- Base plate of a self-driving battery cabinet; 100 a year. Datum: its centre, x across, y along, mm.
- Above: four 40 square posts at (±245, ±475). Below: a trough 654 wide, to y ±400.
- Four steering heads at (±250, ±585): body 96, four M8 on 114 at 45°. Beside each, three 12 mm spigots: two 92 inboard, ±56 along, and one 152 inboard.
- Skin screws M5 at (0 and ±150, ±678) and (±322, ±430 and ±490).
- Threaded fittings, all of pitch 1.5 but the M4, which is coarse: M16 at x 281, y -312, -26, 200, and at (-290, ±435); M20 at x 281, y -275, -237, -180, -142, -98, -62; M25 at x -279, y -5, 70; M4 at x -322, y 308, 352.
- Stay inside a skin of 720 x 1,424, corners 148.
- Each head brings 2.7 kN upward, 61 outboard of its axis, and 1.0 kN lengthways at the floor, 415 below; both turn with the wheel, up to 90° either way.
- Road spray below, dry battery above.

The plate has to carry the wheels, locate the steering gears and shut out spray, so it is one unbroken sheet with holes only where something fills them.

The worst bending lies between wheel and post, when the wheel is steered about 20° and its load stands 21 mm farther out than the steering axis. The wheel gives 2.7 kN x 131 mm = 0.35 kN m, and the drive force 1.0 kN x 420 mm x cos 20° = 0.39 kN m. Over half the deck, 357 wide and 10 thick, that averages about 125 MPa. The stress gathers near the post, so S355, with nearly three times that average, is the safer choice.

Laser cutting makes the outline and most of the holes in one setting. The outline is 714 x 1,418 with 145 corners, 3 mm inside the skin line. The steering bodies get 96.2 holes and 9 mm screw holes. The spigot holes are 12 mm without added play, because they set the gears' centre distance. A laser cut through 10 mm steel tapers and can stray by a tenth or more, and a drill or reamer would follow it. So the laser leaves the spigot holes out and cuts the steering bodies' holes at 94. A mill then bores these to 96.2, and drills the spigot holes to 11.8 and reams them to 12 H7, all four holes of a head in one clamping. The 3.3 mm cores of the M4 threads are too small to cut in this thickness: the laser marks them, and they are drilled. Holes for threaded fittings are tapped in the full 10 mm, so no nuts are needed on the battery side.

The model, in build123d:

```python
"""Deck. The origin is the centre of its underside; the battery side is up."""

import math
from build123d import *

HALF_W = 360
HALF_L = 712
CORNER_R = 148
END_LOW_SCREWS = [(x, 34 - HALF_L) for x in (-150, 0, 150)]
SIDE_LOW_SCREWS = [(HALF_W - 38, y) for y in (-490, -430, 430, 490)]
TRIM_T = 3
SKIRT_W, SKIRT_L = HALF_W - TRIM_T, HALF_L - TRIM_T
DECK_T = 10
TUBE = 40
UPRIGHT_X = 245
RACK_X = UPRIGHT_X + TUBE / 2
SIDE_WAY = RACK_X + 16
HOSE_WAY = -RACK_X - 14
COMMAND_Y, OUTPUT_Y, INPUT_Y, DRIVES_Y, STARTER_Y, CHILLER_Y, HOSE_Y = -312, (-275, -237), (-180, -142), (-98, -62), -26, 200, (-5, 70)
DECK_GLANDS = {16: [(SIDE_WAY, y) for y in (COMMAND_Y, STARTER_Y, CHILLER_Y)], 20: [(SIDE_WAY, y) for y in OUTPUT_Y + INPUT_Y + DRIVES_Y], 25: [(HOSE_WAY, y) for y in HOSE_Y]}
DRAIN_D, DECK_DRAINS, LEAK_AT = 16, [(-290, -435), (-290, 435)], (-322, 330)  # LEAK_AT is midway between the leak sensor's two M4 screws
UNITS = {"Charging converter": (437, 84, 300), "Motion converter": (437, 60, 240), "Chiller": (320, 300, 280), "Coolant tank": (120, 120, 220),
         "Coolant pump": (110, 76, 80), "Starter battery": (150, 66, 98), "Servo drive": (120, 160, 45), "Contactor": (62, 62, 62),
         "Two-pole contactor": (62, 62, 62), "Main fuse": (110, 40, 44), "Pack fuse": (80, 28, 34), "Current sensor": (90, 50, 56), "Insulation monitor": (100, 80, 40), "Energy meter": (100, 60, 62),
         "Precharge unit": (100, 60, 40), "Computer": (190, 130, 60), "Arm controller": (190, 130, 70), "Control converter": (120, 90, 45), "Fire suppressor": (60, 50, 60),
         "Output fuse": (110, 40, 44), "Safety controller": (110, 90, 45), "Leak sensor": (30, 20, 14)}
FOOT = 14
STEER_X, STEER_Y = 250, 585
KING_D = 96
KING_PCD = 114
GEAR_M = 2
GEAR_Z = 72
PINION_Z = 24
MESH = GEAR_M * (GEAR_Z + PINION_Z) / 2
PILLAR_SPIGOT = 12
PILLARS = [(-MESH + 4, -56), (-MESH + 4, 56), (-MESH - 56, 0)]
DOWN = (Align.CENTER, Align.CENTER, Align.MAX)
CLEAR = {3: 3.4, 4: 4.5, 5: 5.5, 6: 6.6, 8: 9, 10: 11, 12: 13.5}


def outline(points, plane=Plane.XY):
    """A face through corners (u, v), or (u, v, radius)."""
    if sum(a[0] * b[1] - a[1] * b[0] for a, b in zip(points, [*points[1:], points[0]])) < 0:
        points = points[::-1]
    face = Face(Wire.make_polygon([(p[0], p[1], 0) for p in points]))
    for radius in sorted({p[2] for p in points if len(p) > 2}):
        corners = [p[:2] for p in points if p[2:] == (radius,)]
        face = face.fillet_2d(radius, [v for v in face.vertices() if any(math.dist((v.X, v.Y), c) < 1e-6 for c in corners)])
    return plane * face


def both_sides(half):
    """An outline from its right half."""
    return [*half, *((-p[0], *p[1:]) for p in half[::-1])]


def oblong(w, h, radius, plane=Plane.XY):
    return outline(both_sides([(w / 2, -h / 2, radius), (w / 2, h / 2, radius)]), plane)


def circle_of(pcd, angles):
    """Places on a bolt circle: at these angles, or so many evenly, half a step off the x axis."""
    angles = [(k + 0.5) * 360 / angles for k in range(angles)] if isinstance(angles, int) else angles
    return [(pcd / 2 * math.cos(math.radians(a)), pcd / 2 * math.sin(math.radians(a))) for a in angles]


def level(z):
    return Plane.XY.offset(z)


def holes(points, d, depth, plane):
    """Holes that go from the plane into the piece."""
    with Locations(*(Location(plane) * Pos(*p) for p in points)):
        Cylinder(d / 2, depth, align=DOWN, mode=Mode.SUBTRACT)


CORNERS = {"front right": (1, -1), "rear right": (1, 1), "front left": (-1, -1), "rear left": (-1, 1)}
STEER_AT = {name: Pos(sx * STEER_X, sy * STEER_Y, 0) * Rot(0, 0, 0 if sx > 0 else 180) for name, (sx, sy) in CORNERS.items()}


def turned_round(points):
    """These places, and the same at the cabinet's other end."""
    return [*points, *((-x, -y) for x, y in points)]


def at_corners(points):
    return [tuple((at * Pos(*p)).position)[:2] for at in STEER_AT.values() for p in points]


def unit_feet(name, x, y):
    return [(x + s * (UNITS[name][0] + FOOT) / 2, y) for s in (-1, 1)]


top = level(DECK_T)
with BuildPart() as deck:
    extrude(oblong(2 * SKIRT_W, 2 * SKIRT_L, CORNER_R - TRIM_T), DECK_T)
    for d, points in DECK_GLANDS.items():
        holes(points, d, DECK_T, top)
    holes(at_corners([(0, 0)]), KING_D + 0.2, DECK_T, top)
    holes(at_corners(circle_of(KING_PCD, 4)), CLEAR[8], DECK_T, top)
    holes(at_corners(PILLARS), PILLAR_SPIGOT, DECK_T, top)
    holes(turned_round(END_LOW_SCREWS + SIDE_LOW_SCREWS), CLEAR[5], DECK_T, top)
    holes(DECK_DRAINS, DRAIN_D, DECK_T, top)
    holes([(LEAK_AT[0], LEAK_AT[1] + u) for u, v in unit_feet("Leak sensor", 0, 0)], 4, DECK_T, top)

result = deck.part
```
